Students change the battery of a walking robot through its belly, and need a door there. The door also presses the pack, 34 × 111 mm, up against a foam pad; the pack's lower face is level with the belly.

Datum: body centre on the belly plate's underside, y rearward. The bay to cover is 35 mm wide from y −90.5 to 34, then 50 mm wide to y 71. The belly plate's opening is 1.4 mm larger all round, for a plastic collar that lines it. Four M3 threads begin 2.3 mm above the underside, at (±24.5, −72) and (±27, 28).

On the bench the whole robot, 2 kg, lies on this door on a flat arm 84 mm wide, so nothing may stand proud of its lower face. Five a year; hand tools only.

The robot rests on this part, so it has a flat outer face and countersunk screws. It is a 3 mm PLA plate, printed on that face.

Its outline follows the bay and laps it by 3 mm all round, so it bears on 3 − 1.4 = 1.6 mm of the aluminium plate beside the opening. At each pair of screws a round-ended bar, 12 mm wide, crosses the door and forms two ears. They stand near both ends of the pack, which the foam presses down.

The 90° countersinks are 6.72 mm wide, for M3 × 12 screws. Past the door and the belly plate, 12 − 3 − 2.3 = 6.7 mm of screw reaches the threads.

The rear screws are 54 mm apart and the front ones 49 mm, so the door can't go on end for end. Upside down it would, with its screw heads 1.7 mm proud; the countersinks show which face goes outward. A 0.5 mm chamfer breaks the lower edge.

CAD program (CadQuery, mm):

```python
"""Battery door. It closes the belly, and presses the battery against its pad.

x and y are the brief's. z = 0 lies 31.88 mm above the brief's datum: the belly plate's underside is at z = BELLY."""

import cadquery as cq

M3_CLEAR = 3.4
LEAD_IN = 0.5
FLOOR = -29.6
PLATE_T = 2.28  # the belly plate, 0.09 inch aluminium sheet; it is also the heat sink of the robot's voltage converter
BELLY = FLOOR - PLATE_T
BAY_HALF_W, BAY_FRONT, BAY_REAR = 17.5, -90.5, 71
GRIP_HALF_W = 25
GRIP_FRONT = 34
COLUMN_X, BOARD_SCREW_YS = 24.5, (-72, 6)
DOOR_COLUMN = (27, 28)  # wider apart than the front screws, so the door can't go on end for end
DOOR_T, DOOR_LAP, DOOR_EAR_W = 3, 3, 12


def both_sides(points):
    """A closed outline from its half at +x."""
    return [*points, *((-x, y) for x, y in reversed(points))]


def pair(x, *ys):
    return [(i * x, y) for y in ys for i in (1, -1)]


DOOR_EARS = [(COLUMN_X, BOARD_SCREW_YS[0]), DOOR_COLUMN]
DOOR_SCREWS = [spot for ear in DOOR_EARS for spot in pair(*ear)]


def bay_outline(grow=0):
    """The battery's bay in plan, wider at the rear, where its connector is gripped."""
    return both_sides([(BAY_HALF_W + grow, BAY_FRONT - grow), (BAY_HALF_W + grow, GRIP_FRONT - grow), (GRIP_HALF_W + grow, GRIP_FRONT - grow), (GRIP_HALF_W + grow, BAY_REAR + grow)])


door = (
    cq.Workplane("XY", origin=(0, 0, BELLY - DOOR_T))
    .polyline(bay_outline(DOOR_LAP))
    .close()
    .extrude(DOOR_T)
    .edges("|Z and (<Y or >Y)")
    .fillet(3)
)
for x, y in DOOR_EARS:
    door = door.union(
        cq.Workplane("XY", origin=(0, y, BELLY - DOOR_T))
        .slot2D(2 * x + DOOR_EAR_W, DOOR_EAR_W)
        .extrude(DOOR_T)
    )
door = door.faces("<Z").edges().chamfer(LEAD_IN)
door = (
    door.faces("<Z")
    .workplane(origin=(0, 0, 0))
    .pushPoints([(x, -y) for x, y in DOOR_SCREWS])
    .cskHole(M3_CLEAR, 2 * 3.36, 90)
)

result = door
```
